- Job: keep the thin lid of a parts washer from flexing, and spread the push of its spring stay into the lid.
- Datum: the centre of the lid panel's underside, with the lid shut. The panel is 0.76 mm steel, flat over 666 x 436 mm.
- The lid lands on the tub's rim 15.2 mm below the datum; stay above that level.
- The stay's bracket sits on this part, its base 14 mm below the panel. The base is 20 mm along the lid's length and reaches from 20 mm in front of the centre to 17 mm behind it.
- The bracket's pin is 26 mm below the panel. The stay pushes it forwards with 177 N when the lid is shut, and with 90 N when it is open.
- The stay also holds the lid's weight up, so allow 0.5 kg at most.
- Wet, mildly alkaline air. 4,000 pieces a year.

The stay pushes well below the panel, so it tries to roll this part over: 177 N x 26 mm = 4.6 N m. A wide footing answers that. I chose a hat section 80 mm wide with a 14 mm flange on each side. Spot welds along the middle of the flanges are 66 mm apart, so the couple on them is 4.6 / 0.066 = 70 N.

The hat is 14 mm deep, which puts its crown at the bracket's base and 1.2 mm above the landing. The crown is flat for 41 mm and takes the 37 mm base clear of the bends.

It runs 664 mm along the lid and stops 1 mm short of the panel's bends at each end, so it stiffens almost the whole length.

In 0.76 mm DC01 it weighs about 0.4 kg. It is laser cut and bent on the brake, as its four straight bends need no special tool, and is painted black with the lid.

The part in OpenSCAD (millimetres):

```openscad
// Lid stiffener, drawn upside down: z = 0 is the underside of the lid's panel,
// and with the lid shut z runs down from it.

$fn = 96;

GA22 = 0.76;
RIB_L = 664;
RIB_W = 80;
RIB_CROWN = 44;
RIB_H = 14;

function heading(a, b) = atan2(b.y - a.y, b.x - a.x);
function polar(r, angle) = r * [cos(angle), sin(angle)];
function reversed(list) = [for (i = [len(list) - 1:-1:0]) list[i]];

// Arc round the corner p between a and b, shifted to the left of the middle line
function bend(a, p, b, r, shift) =
    let (
        start = heading(a, p),
        sweep = heading(p, b) - start,
        turn = sign(sweep),
        centre = p + polar(r / cos(sweep / 2), start + sweep / 2 + turn * 90),
        steps = ceil($fn * abs(sweep) / 360)
    )
    [for (i = [0:steps])
        centre + polar(r - turn * shift, start - turn * 90 + sweep * i / steps)];

// One face of the sheet, shifted to the left of the middle line
function side(points, r, shift) =
    let (n = len(points))
    concat(
        [points[0] + polar(shift, heading(points[0], points[1]) + 90)],
        [for (i = [1:n - 2])
            each bend(points[i - 1], points[i], points[i + 1], r, shift)],
        [points[n - 1] + polar(shift, heading(points[n - 2], points[n - 1]) + 90)]
    );

// Section of folded sheet about its middle line, with the given inside radius
module strip(points, t, radius) {
    r = radius + t / 2;
    polygon(concat(side(points, r, t / 2), reversed(side(points, r, -t / 2))));
}

// A folded section along x, run out evenly to both sides
module fold(points, t, length, radius) {
    rotate([90, 0, 90])
        linear_extrude(height = length, center = true)
            strip(points, t, radius);
}

half = [
    [-RIB_W / 2, GA22 / 2],
    [-RIB_CROWN / 2 - 4, GA22 / 2],
    [-RIB_CROWN / 2, RIB_H - GA22 / 2]
];

fold(concat(half, [for (p = reversed(half)) [-p.x, p.y]]), GA22, RIB_L, 1.5);
```
